- Upright carrier for an alternator and an oil pump, each driven by its own belt from an engine pulley ahead.
- Datum: middle of the top face of an 80 mm wide cross member; y forward, z up. The carrier stands on this face.
- Shaft axes: alternator at y -50, z 280; pump at y -50, z 105. Each unit has M8 threads 72 mm above and below its axis and a 20 mm shaft.
- The units' bodies are on the right. Their 120 mm pulleys come with them and run on the left, 15 mm or more from the mounting face.
- Each unit must shift 30 mm forward and 10 mm back from its axis.
- A 10 mm stiffener meets the right face at y 20 to 30, up to z 225.
- The flywheel's rim comes back to y 50 when the engine is slid back to take its belts.
- Alternator 4.1 kg, pump 3.3 kg; the pump's belt pulls 160 N net.
- Dust and engine vibration. 300 a year.

Two light units need a flat, stiff face with slots, so this is one laser-cut plate of 6.35 mm S235, welded to the member and painted. Every feature is a plain cut through the sheet.

Each M8 screw has a slot 9 mm wide with 40 mm between its end centres, from 10 mm behind the axis to 30 mm ahead. That is the belt adjustment.

The shaft openings are 34 mm wide and run out through the rear edge. A 120 mm pulley can't pass a closed hole of that size, so the complete unit slides in from behind, its body on one side of the plate and its pulley on the other. With the unit fully forward the shaft still has 7 mm to the slot's end.

In front of the openings 35 mm of plate stays whole from foot to top and ties the three rear tongues together. The front edge is at y 32, which backs the stiffener and stays 18 mm from the flywheel. The 67 mm foot lies wholly on the member.

CAD program (OpenSCAD, mm):

```openscad
// Accessory plate, drawn flat: x is forward, y up and z to the right. The brief's datum lies at x 850, y 280.

$fn = 96;

eps = 0.01;

T6 = 6.35;
CLEAR_8 = 9;
RAIL = [40, 60, 4];
RAIL_Z = 210;
MEMBER = [80, 40, 4];
RAIL_TOP = RAIL_Z + RAIL[1] / 2;
MEMBER_TOP = RAIL_TOP + MEMBER[1];
ALTERNATOR = [800, 560];
PUMP = [800, 385];
ACCESSORY_BOLT = 72;
ACCESSORY_BACK = 10;
ACCESSORY_FORWARD = 30;
ACCESSORY_FRONT = 882;

ACCESSORY_BOLTS = [for (p = [ALTERNATOR, PUMP], dz = [-ACCESSORY_BOLT, ACCESSORY_BOLT]) [p[0], p[1] + dz]];

BACK = 768;
TOP = 650;
FOOT = [815, MEMBER_TOP];  // where the sloping lower edge meets the member
HEEL = [BACK, 295];        // where it meets the back edge
FRONT_RADIUS = 20;
BACK_RADIUS = 10;

module outline() {
    slope = atan2(HEEL[1] - FOOT[1], FOOT[0] - HEEL[0]);
    hull() {
        polygon([FOOT, [ACCESSORY_FRONT, MEMBER_TOP], [ACCESSORY_FRONT, TOP - FRONT_RADIUS]]);
        translate([ACCESSORY_FRONT - FRONT_RADIUS, TOP - FRONT_RADIUS]) circle(r = FRONT_RADIUS);
        translate([BACK + BACK_RADIUS, TOP - BACK_RADIUS]) circle(r = BACK_RADIUS);
        // tangent to the back edge and the sloping edge
        translate([BACK + BACK_RADIUS, HEEL[1] + BACK_RADIUS * (1 / cos(slope) - tan(slope))])
            circle(r = BACK_RADIUS);
    }
}

// Slot along x, its length taken between the end centres
module slot(length, width) {
    hull()
        for (x = [-length / 2, length / 2])
            translate([x, 0]) circle(d = width);
}

difference() {
    linear_extrude(T6) outline();

    translate([0, 0, -eps]) linear_extrude(T6 + 2 * eps) {
        for (p = [ALTERNATOR, PUMP])
            translate([p[0] + ACCESSORY_FORWARD - 50, p[1]]) slot(100, 34);

        // slots to tension the two belts
        for (p = ACCESSORY_BOLTS)
            translate([p[0] + (ACCESSORY_FORWARD - ACCESSORY_BACK) / 2, p[1]])
                slot(ACCESSORY_BACK + ACCESSORY_FORWARD, CLEAR_8);
    }
}
```
